- Lid of a small quadcopter's body; it also holds down the two arms. Datum: midway between the rotors, nose towards -x.
- Body below: M3 screws at (-76, ±33), (76, ±23) and (94, ±23). From x = -68 to 66 a rim surrounds the lid, its inner faces at y = ±41.3 from x = -53 to -34, closing to ±22.1 at x = 66.
- Arms, 10 mm wide, lie under it at x = ±85. Each pushes up with 19 N at most.
- Two arches stand on it, with M3 screws from below at x = -85, -76.5 and -31, y = ±22.5.
- A battery of 290 g hangs under it on a 15 x 1.5 mm strap, which passes at x = 32.5, y = ±19.5.
- Warm circuit boards lie below x = -79 to -41.
- A camera mount with rising wires fills the nose ahead of x = -90, 16 mm wide.
- Radio aerials are close by. Low cost; 200 a year.

The lid has to be flat, light and stiff, and must not screen the aerials. That rules out carbon and metal sheet, so I rout it from 2 mm phenolic laminate.

The outline follows the rim with 0.3 mm of play: 82 mm wide over the boards, 44 mm at the waist. The tail widens to 66 mm so that four screws can straddle the rear arm, 9 mm before and behind its middle. All twelve screw holes are 3.4 mm, which lets the lid settle between body and arches.

The strap passes two slots of 16 x 2.5 mm. At least 3 mm of laminate is left outside them. A notch 32 mm wide in the nose clears the camera mount and its wires.

Crossed bars leave four triangular windows over the boards, for air. More windows and a row of chevron slots take out weight. The window corners have a radius of 1.1 mm, so a 2 mm cutter can reach them.

The part in FreeCAD (millimetres):

```python
"""Top plate."""

import math

import FreeCAD as App
import Part
from FreeCAD import Vector

MOTOR_X = 85
SIDES = (-1, 1)
M3_WIDE = 3.4
PLATE_T, NOSE_X, TAIL_X = 2, -97, 97.5
FLANK = [(-68, 38, 15), (-56, 41, 20), (-27, 41, 25), (-5, 27.3, 25), (70, 21.5, 8)]  # x, y, corner radius
PLATE_NOSE = [(-86.5, 12, 3), (-90, 16, 2), (NOSE_X, 16, 1.5), (NOSE_X, 38, 4)]
PLATE_TAIL = [(78, 33, 5), (90, 33, 5), (TAIL_X, 25, 6)]
SIDE_WINDOWS = [[(-72.5, 30.5), (-51, 30.5), (-51, 38), (-58, 38), (-72.5, 33.5)], [(-42, 30.5), (-18.5, 30.5), (-18.5, 33), (-28, 38), (-42, 38)]]
CROSS_X, CROSS_L, CROSS_W, CROSS_BAR = (-59, 58), 34, 29, 4.5
CHEVRON_X, CHEVRON_PITCH, CHEVRONS, CHEVRON_HALF, CHEVRON_SWEEP, CHEVRON_W = -15.5, 7.8, 7, 13, 3, 3
WAIST_SLOT = (32.5, 19.5, 16, 2.5)  # x, y, length, width; the battery's strap passes here
WINDOW_R = 1.1  # corners that the cutter leaves
ARCH_Y, ARCH_SCREW_X, BODY_BOLT_X = 22.5, -76.5, -31  # the line of the arches' inserts; a third lies over the front arm
ARCH_INSERTS = (-MOTOR_X, ARCH_SCREW_X, BODY_BOLT_X)
PLATE_SCREWS = [(-76, 33), (MOTOR_X - 9, 23), (MOTOR_X + 9, 23)]


def line(a, b):
    return Part.LineSegment(a, b).toShape()


def arc(a, middle, b):
    return Part.Arc(a, middle, b).toShape()


def rounded(corners):
    """A closed wire through corners (x, y, radius)."""
    points = [Vector(x, y, 0) for x, y, r in corners]
    bends = []
    for i, (x, y, r) in enumerate(corners):
        p = points[i]
        back = (points[i - 1] - p).normalize()
        ahead = (points[(i + 1) % len(points)] - p).normalize()
        half = back.getAngle(ahead) / 2
        inward = (back + ahead).normalize()
        reach = r / math.tan(half)
        bends.append((p + back * reach, p + inward * (r / math.sin(half) - r), p + ahead * reach))
    edges = []
    for i, bend in enumerate(bends):
        edges.append(arc(*bend))
        edges.append(line(bend[2], bends[(i + 1) % len(bends)][0]))
    return Part.Wire(edges)


def both_sides(half):
    """Corners of the +y half, and their mirror images."""
    return half + [(x, -y, r) for x, y, r in reversed(half)]


def pairs(points):
    return [(x, side * y) for x, y in points for side in SIDES]


def rail(points, radius, width):
    """A band with round ends along a line with one rounded bend."""
    start, corner, end = [Vector(x, y, 0) for x, y in points]
    h = width / 2
    d1, d2 = (corner - start).normalize(), (end - corner).normalize()
    n1, n2 = Vector(-d1.y, d1.x, 0) * h, Vector(-d2.y, d2.x, 0) * h
    n = (n1 + n2).normalize() * h
    turn = d1.getAngle(d2)
    reach = radius * math.tan(turn / 2)
    p1, p2 = corner - d1 * reach, corner + d2 * reach
    middle = corner + (d2 - d1).normalize() * (radius / math.cos(turn / 2) - radius)
    return Part.Wire([
        line(start + n1, p1 + n1),
        arc(p1 + n1, middle + n, p2 + n2),
        line(p2 + n2, end + n2),
        arc(end + n2, end + d2 * h, end - n2),
        line(end - n2, p2 - n2),
        arc(p2 - n2, middle - n, p1 - n1),
        line(p1 - n1, start - n1),
        arc(start - n1, start - d1 * h, start + n1),
    ])


def cross_windows():
    """Four triangles between two crossed bars."""
    slant = math.atan2(CROSS_W, CROSS_L)
    dx, dy = CROSS_BAR / 2 / math.sin(slant), CROSS_BAR / 2 / math.cos(slant)
    x, y = CROSS_L / 2, CROSS_W / 2
    windows = []
    for side in SIDES:
        windows.append([(side * dx, 0), (side * x, dy - y), (side * x, y - dy)])
        windows.append([(0, side * dy), (dx - x, side * y), (x - dx, side * y)])
    return [rounded([(px, py, WINDOW_R) for px, py in window]) for window in windows]


def slot(length, width):
    """A slot along x, centred on the origin."""
    x, r = (length - width) / 2, width / 2
    return Part.Wire([
        line(Vector(-x, -r, 0), Vector(x, -r, 0)),
        arc(Vector(x, -r, 0), Vector(x + r, 0, 0), Vector(x, r, 0)),
        line(Vector(x, r, 0), Vector(-x, r, 0)),
        arc(Vector(-x, r, 0), Vector(-x - r, 0, 0), Vector(-x, -r, 0)),
    ])


chevron = rail([(-CHEVRON_SWEEP, -CHEVRON_HALF), (0.5, 0), (-CHEVRON_SWEEP, CHEVRON_HALF)], 10, CHEVRON_W)
outline, cross = rounded(both_sides(PLATE_NOSE + FLANK + PLATE_TAIL)), cross_windows()
sides = [rounded([(x, side * y, WINDOW_R) for x, y in window]) for window in SIDE_WINDOWS for side in SIDES]

windows = list(sides)
windows += [window.translated(Vector(x, 0, 0)) for x in CROSS_X for window in cross]
windows += [chevron.translated(Vector(CHEVRON_X + k * CHEVRON_PITCH, 0, 0)) for k in range(CHEVRONS)]
windows += [slot(*WAIST_SLOT[2:]).translated(Vector(x, y, 0)) for x, y in pairs([WAIST_SLOT[:2]])]

# the cutters stand 1 mm proud of both faces
cutters = [Part.Face(window.translated(Vector(0, 0, -1))).extrude(Vector(0, 0, PLATE_T + 2)) for window in windows]
for x, y in pairs(PLATE_SCREWS + [(x, ARCH_Y) for x in ARCH_INSERTS]):
    cutters.append(Part.makeCylinder(M3_WIDE / 2, PLATE_T + 2, Vector(x, y, -1)))

plate = Part.Face(outline).extrude(Vector(0, 0, PLATE_T)).cut(cutters)

result = plate
Part.show(result)
```
